A field machine's control board hangs under its console, and this box closes it in from below against rain and washing. Datum is the console's flat underside, at the middle of the board. The flat ends 48 mm ahead of that point; there the underside turns up in a step, and at 58 mm it is about 7 mm higher. The board is 128 x 92 x 2 mm, on 20 mm spacers, with another set of 20 mm spacers below it; four M4 screws at (±58, ±40) mm run through everything. A flat keypad tail bends round one long edge of the board. Cables, 6.4 mm across at most, leave downward from four sockets 30 mm ahead of the middle line, at x = -40, -14, 12 and 38 mm. The rim is bedded in sealant. 300 a year, with little money for tools.

At 300 a year an injection mould is out of proportion, so I vacuum form a tub from ASA, which stands sun and weather. That asks for a single open shape with draft: the walls lean 3°, the upright corners have an inside radius of 7.5 to 7.8 mm at the rim and 5.3 mm at the floor, and the floor's edge has 3 mm inside.

The depth follows from the stack: 20 + 2 + 20 = 42 mm to the inside of the floor, so the board's own screws clamp the tub and it needs no flange. Beside the board there is about 5 mm at the short edges and 10 mm at the long ones, for the keypad's tail.

The wall is 2.2 mm. The rim stops 0.4 mm short of the console's flat to leave a bed for the sealant. The front wall stands 57 to 60 mm ahead of the middle, past the end of the flat, where a level rim would leave a gap of 7 to 9 mm under the step, open to rain and washing. So that wall is trimmed 6.8 mm above the datum, and the short walls follow the step from 48 mm on, 0.4 to 0.8 mm short of it. Over the front wall the bed widens from 0.4 mm at the inside to just under 2 mm at the outside, and the sealant fills it. Four 4.5 mm holes take the screws, and four of 10 mm take the cables, which are bedded in sealant too.

CAD program (build123d, mm):

```python
"""Board box, drawn upside down: z runs down from the console's flat underside, and y to the rear."""

import math
from build123d import *

Z = Vector(0, 0, 1)
SIDES = (1, -1)  # right, left


def turned_over(point):
    return point[0], -point[1]


PANEL_BOLT = (58, 40)
PANEL_BOLTS = [(x * PANEL_BOLT[0], y * PANEL_BOLT[1]) for x in SIDES for y in SIDES]
BOARD, BOARD_DROP = (128, 92, 2), 20
BOX, BOX_WALL, OUTLET = (138, 116, 2 * BOARD_DROP + BOARD[2]), 2.2, 10  # a tub shuts the board in from below; its rim and its outlets are bedded in sealant
RIM = [(100, 0.4), (-52.3, 0.4, 8), (-58, -6.8), (-100, -6.8)]  # side view (y, z, radius): level under the console's flat, and raised at the front, under its step
OUTLETS = ("solenoid", "supply", "travel", "home")
PLUGS = {"solenoid": (-40, 30), "supply": (-14, 30), "travel": (12, 30), "home": (38, 30), "keypad": (32, -32), "display": (0, -32)}


def rounded(points, radii, closed):
    """Lines through the points, with an arc at each corner that has a radius."""
    points, edges, stops = [Vector(p) for p in points], [], []
    for k, (p, r) in enumerate(zip(points, radii)):
        if not r or not closed and k in (0, len(points) - 1):
            stops.append((p, p))
            continue
        u, v = (points[k - 1] - p).normalized(), (points[(k + 1) % len(points)] - p).normalized()
        half = math.radians(u.get_angle(v)) / 2
        stops.append((p + u * (r / math.tan(half)), p + v * (r / math.tan(half))))
        edges.append(Edge.make_three_point_arc(stops[-1][0], p + (u + v).normalized() * (r / math.sin(half) - r), stops[-1][1]))
    pairs = zip(stops, stops[1:] + stops[:1] * closed)
    return Wire(edges + [Edge.make_line(a[1], b[0]) for a, b in pairs if (a[1] - b[0]).length > 1e-6])


def upward(wire):
    face = Face(wire)
    return face if face.normal_at().Z > 0 else -face


def outline(*corners, r=0):
    """A face through corners (x, y) or (x, y, radius); r is the radius of those that name none."""
    return upward(rounded([c[:2] for c in corners], [c[2] if len(c) > 2 else r for c in corners], True))


def oblong(x0, y0, x1, y1, r=0):
    return outline((x0, y0), (x1, y0), (x1, y1), (x0, y1), r=r)


def disc(d, at=(0, 0)):
    return Face(Wire.make_circle(d / 2, Plane(origin=(*at, 0))))


def holes(d, spots, deep=20, on=Plane.XY, z=0):
    extrude([on.offset(z) * disc(d, p) for p in spots], amount=deep, dir=on.z_dir, mode=Mode.SUBTRACT)


def under_console():
    """Trims the piece along the rim's side view."""
    face = outline(*RIM, (-100, -20), (100, -20))
    extrude(Plane.YZ.offset(-100) * face, amount=200, dir=Plane.YZ.z_dir, mode=Mode.SUBTRACT)


def box_body(grow=0):
    """The room in the tub, open towards -z."""
    w, d, deep = BOX[0] / 2 + 2 + grow, BOX[1] / 2 + grow, BOX[2] + grow
    block = Solid.extrude_taper(Pos(0, 0, -10) * oblong(-w, -d, w, d, 8 + grow), Z * (deep + 10), 3)
    return block.fillet(3 + grow, block.faces().sort_by(Axis.Z)[-1].edges())


with BuildPart() as tub:
    add(box_body(BOX_WALL))
    add(box_body(), mode=Mode.SUBTRACT)
    under_console()  # leaves the bed of sealant
    holes(4.5, PANEL_BOLTS, 10, z=BOX[2] - 5)
    holes(OUTLET, [turned_over(PLUGS[name]) for name in OUTLETS], 10, z=BOX[2] - 5)

result = tub.part
```
